A cutting unit with a disc blade must slide along its spindle on a hollow arm, to set the slice. Design the seat between them. Origin: the blade's centre; y runs along the spindle toward the meat, z up the blade.

- The arm is a steel box, leaning against these axes. In (y, z) its top edges are at (−89.5, −50.5) and (−30.8, −63.0), its lower front edge at (−99.9, −99.4).
- The unit's side plates have inner faces 94.6 mm apart. They run on 6 mm shoulder screws, M4 with 4 mm of thread, at (−146, −43) and (−34, −30) on each side.
- An M6 adjusting screw works along y at z −40, into a nut on the seat. A locking screw presses on the seat at z −14.
- A 70 mm motor round the spindle ends at y −154, and moves 2.5 mm back and 7 mm forward.
- Load: about 5 kg, and 20 N along y.
- Wet cleaning; 150 a year.

The seat has to hold four guide screws in line and straddle a leaning arm. A folded cradle does both. It is laser-cut from 4 mm stainless 304 and bent, with the front corners welded.

It is 94 mm wide, which leaves the side plates 0.3 mm of play a side. The sides run from y −162 to −22, and their lower edges are cut to the arm's slope, so they sit on its top and are welded there. The floor closes the part in front of the arm. That makes a trough, lowest at the front, so the corner welds stop above the bends: the openings there, about 4 mm wide, let the wash water out and must stay open.

The 4 mm sheet gives each M4 guide screw nearly six turns of thread. The front wall has a 6.6 mm hole for the adjusting screw, with its nut welded outside. In the middle the wall rises to z −5 so that the locking screw has something to press on. Its inner face is at y −158, 1.5 mm behind the motor at the thinnest slice.

The part in CadQuery (millimetres):

```python
"""Head seat. Welded astride the arm; the cutting unit slides on its sides."""

import math
import cadquery as cq

CLEARANCE = {3: 3.4, 4: 4.5, 5: 5.5, 6: 6.6, 8: 9, 10: 11}  # ISO 273, medium
ARM_FRONT = -335
ARM_BACK = -275
ARM_TOP = 1143
ARM_BOTTOM = 1093
KNIFE_AT = (0, -258, 1211)
KNIFE_LEAN = 12
SEAT_HALF = 47
SEAT_FRONT = -162
SEAT_FLOOR = -86
SEAT_T = 4
GUIDES = [(-146, -43), (-34, -30)]
ADJUSTER_Z = -40
LOCK_Z = -14
BEND = 2 * SEAT_T  # outside radius; the inside radius is SEAT_T
GAP = SEAT_T + 0.1  # from the skin to the sheet's edge at the open corners, which are welded

HEAD = cq.Location(KNIFE_AT, (KNIFE_LEAN, 0, 0))


def in_head(y, z):
    """A point of the arm's section, in the head's y and z."""
    return (HEAD.inverse * cq.Location((0, y, z))).toTuple()[0][1:]


corner, rear, low = in_head(ARM_FRONT, ARM_TOP), in_head(ARM_BACK, ARM_TOP), in_head(ARM_FRONT, ARM_BOTTOM)


def arm_front(z):
    """The y of the arm's front face at a height."""
    return corner[0] + (low[0] - corner[0]) * (z - corner[1]) / (low[1] - corner[1])


def bend_section(plane, skin):
    """The section of a bend from the floor up to the wall whose outside is at skin."""
    u, v = skin + BEND, SEAT_FLOOR + BEND
    c = math.sqrt(0.5)
    return (
        plane.moveTo(skin, v)
        .threePointArc((u - BEND * c, v - BEND * c), (u, SEAT_FLOOR))
        .lineTo(u, SEAT_FLOOR + SEAT_T)
        .threePointArc((u - SEAT_T * c, v - SEAT_T * c), (skin + SEAT_T, v))
        .close()
    )


meets = arm_front(SEAT_FLOOR)
wall_z = SEAT_FLOOR + BEND
floor_half = SEAT_HALF - BEND
floor_length = meets - (SEAT_FRONT + BEND)

floor = cq.Workplane("XY").box(2 * floor_half, floor_length, SEAT_T, centered=(True, False, False)).translate(
    (0, SEAT_FRONT + BEND, SEAT_FLOOR)
)

side = (
    cq.Workplane("YZ", origin=(-SEAT_HALF, 0, 0))
    .polyline([
        (SEAT_FRONT + GAP, wall_z),
        (arm_front(wall_z), wall_z),
        corner,
        rear,
        (-22, rear[1] + 12),
        (-22, -18),
        (SEAT_FRONT + GAP, -18),
    ])
    .close()
    .extrude(SEAT_T)
    .edges("|X").edges(">Y").edges(">Z")
    .fillet(4)
)
side_bend = bend_section(cq.Workplane("XZ", origin=(0, meets, 0)), -SEAT_HALF).extrude(floor_length)

front_half = SEAT_HALF - GAP
shoulder_z = -18 + GAP * (LOCK_Z + 9 + 18) / (SEAT_HALF - 20)
front = (
    cq.Workplane("XZ", origin=(0, SEAT_FRONT, 0))
    .polyline([
        (-front_half, wall_z),
        (front_half, wall_z),
        (front_half, shoulder_z),
        (20, LOCK_Z + 9),
        (-20, LOCK_Z + 9),
        (-front_half, shoulder_z),
    ])
    .close()
    .extrude(-SEAT_T)
)
front_bend = bend_section(cq.Workplane("YZ"), SEAT_FRONT).extrude(floor_half, both=True)

guide_holes = cq.Workplane("YZ", origin=(-SEAT_HALF, 0, 0)).pushPoints(GUIDES).circle(4 / 2).extrude(2 * SEAT_HALF)
adjuster_hole = (
    cq.Workplane("XZ", origin=(0, SEAT_FRONT, 0))
    .moveTo(0, ADJUSTER_Z)
    .circle(CLEARANCE[6] / 2)
    .extrude(-SEAT_T)
)

seat = (
    floor
    .union(side_bend)
    .union(side_bend.mirror("YZ"))
    .union(side)
    .union(side.mirror("YZ"))
    .union(front_bend)
    .union(front)
    .cut(guide_holes)
    .cut(adjuster_hole)
)

result = seat
```
